The spindle joins a welding turntable to its bearings and gear, with the table's underside as datum. Above it lie the 6 mm table, with a 16 mm bore and three M4 screws on a 42 mm circle, and chucks with an M14 x 1 thread 18 mm deep that must seat on the table's face; below it come a fixed bearing housing 52 mm across, whose top is at 6.5 mm, two 6003 bearings that span 9.5 to 35.5 mm with a 6 mm gap between them, and a gear hub of 14 mm bore from 38 to 50 mm, driven by a 5 x 5 x 10 key and held from below by an M5 screw through a 22 mm end plate. It carries 7.8 N m of bending and 4.8 N m of torque either way among grinding dust, and 2,000 are built a year.

Bending is worst at the thread relief, 12.5 mm across. If that neck took all 7.8 N m, the stress would be 41 MPa. Tightening the chuck stretches the neck with up to about 5 kN, which adds some 40 MPa. Even both together are low for C45, so it needs no heat treatment.

A 52 mm flange, 6 mm thick, takes the table's screws and clears the housing by 0.5 mm. It covers the housing's top and keeps falling dust off the bearing. Fine dust can still enter by the gap, and would pass a metal shield too, so the bearings must have rubber contact seals (6003-2RS). A 15.97 mm step centres the table. It is 5 mm high in a 6 mm table, so the chuck seats on the table and not on the step. The nose ends 16 mm above the table's face, inside the chuck's thread. It has no lock: in one direction the 4.8 N m works to unscrew the chuck, and only friction holds it. With the table held, to spare key and gear, the chuck must therefore be tightened against it to 10 N m before use, which takes about 8 N m to undo.

Below, a 22 mm shoulder meets the upper inner ring and a circlip groove sits under the lower one. The 17 mm journal is ground for a press fit. The gear seat ends 0.5 mm inside the hub, so the M5 screw clamps the gear and not the shaft end. The shank is turned first and then holds the part for flange and nose.

CAD program (OpenSCAD, mm):

```openscad
// Spindle.

$fn = 96;
eps = 0.01;

PITCH = 0.8;  // M5
PIVOT_Z = 168;
HEAD_TOP = 16;
WHEEL_Z = 148;
WHEEL_HUB_L = 12;
WHEEL_BORE = 14;
KEY_W = 5;
KEY_L = 10;
KEY_DEPTH = 3;
BEARING_BORE = 17;
HUB_D = 52;
BOSS_DOWN = 23;
BOSS_LIP = 1.5;
INNER_SHOULDER = 22;
SHAFT_GROOVE = [16.2, 1.1];
FLANGE_T = 6;
SHOULDER_L = 3.5;
BEARING_FIT = 0.01;
SLIP_FIT = 0.03;
// chuck nose M14 x 1
STEP_D = 16;
STEP_H = 5;
NOSE_D = 14;
NOSE_H = 22;
NOSE_RELIEF = [12.5, 2];
TABLE_T = 6;
TABLE_Z = 204;
SLOTS = 3;
TABLE_SCREW_R = 21;
BOSS_Z = PIVOT_Z + HEAD_TOP;
FLANGE_Z = TABLE_Z - TABLE_T;
LOWER_BEARING_Z = BOSS_Z - BOSS_DOWN + BOSS_LIP;
WHEEL_SEAT = WHEEL_Z + WHEEL_HUB_L - FLANGE_Z;
SPINDLE_END = WHEEL_Z + 0.5 - FLANGE_Z;
KEY_Z = WHEEL_SEAT - 0.4 - KEY_L / 2;
END_HOLE = 14;

journal = BEARING_BORE + BEARING_FIT;
seat = WHEEL_BORE - SLIP_FIT;
step = STEP_D - SLIP_FIT;
shoulder = -FLANGE_T - SHOULDER_L;
clip = LOWER_BEARING_Z - FLANGE_Z;

nose_chamfer = 0.8;
flange_chamfer = 0.5;
shaft_chamfer = 0.3;

// Cylinder along z.
module rod(d, z0, z1) {
    translate([0, 0, z0]) cylinder(d = d, h = z1 - z0);
}

// Turned body, from the nose down to the wheel end.
module body() {
    rotate_extrude()
        polygon([
            [0, NOSE_H],
            [NOSE_D / 2 - nose_chamfer, NOSE_H],
            [NOSE_D / 2, NOSE_H - nose_chamfer],
            [NOSE_D / 2, STEP_H + NOSE_RELIEF[1]],
            [NOSE_RELIEF[0] / 2, STEP_H + NOSE_RELIEF[1]],
            [NOSE_RELIEF[0] / 2, STEP_H],
            [step / 2 - flange_chamfer, STEP_H],
            [step / 2, STEP_H - flange_chamfer],
            [step / 2, 0],
            [HUB_D / 2 - flange_chamfer, 0],
            [HUB_D / 2, -flange_chamfer],
            [HUB_D / 2, -FLANGE_T + flange_chamfer],
            [HUB_D / 2 - flange_chamfer, -FLANGE_T],
            [INNER_SHOULDER / 2, -FLANGE_T],
            [INNER_SHOULDER / 2, shoulder],
            [journal / 2, shoulder],
            [journal / 2, clip],
            [SHAFT_GROOVE[0] / 2, clip],
            [SHAFT_GROOVE[0] / 2, clip - SHAFT_GROOVE[1]],
            [journal / 2, clip - SHAFT_GROOVE[1]],
            [journal / 2, WHEEL_SEAT + shaft_chamfer],
            [journal / 2 - shaft_chamfer, WHEEL_SEAT],
            [seat / 2, WHEEL_SEAT],
            [seat / 2, SPINDLE_END + shaft_chamfer],
            [seat / 2 - shaft_chamfer, SPINDLE_END],
            [0, SPINDLE_END]
        ]);
}

module keyway() {
    translate([WHEEL_BORE / 2 - KEY_DEPTH, 0, KEY_Z])
        rotate([90, 0, 90])
            linear_extrude(KEY_DEPTH + eps)
                hull()
                    for (s = [-1, 1])
                        translate([0, s * (KEY_L - KEY_W) / 2]) circle(d = KEY_W);
}

difference() {
    body();
    for (k = [0 : SLOTS - 1])
        rotate([0, 0, 360 * k / SLOTS])
            translate([TABLE_SCREW_R, 0, 0])
                rod(4, -FLANGE_T - eps, eps);
    rod(5, SPINDLE_END - eps, SPINDLE_END + END_HOLE);
    rod(5 - PITCH, SPINDLE_END - eps, SPINDLE_END + END_HOLE + 2);
    keyway();
}
```
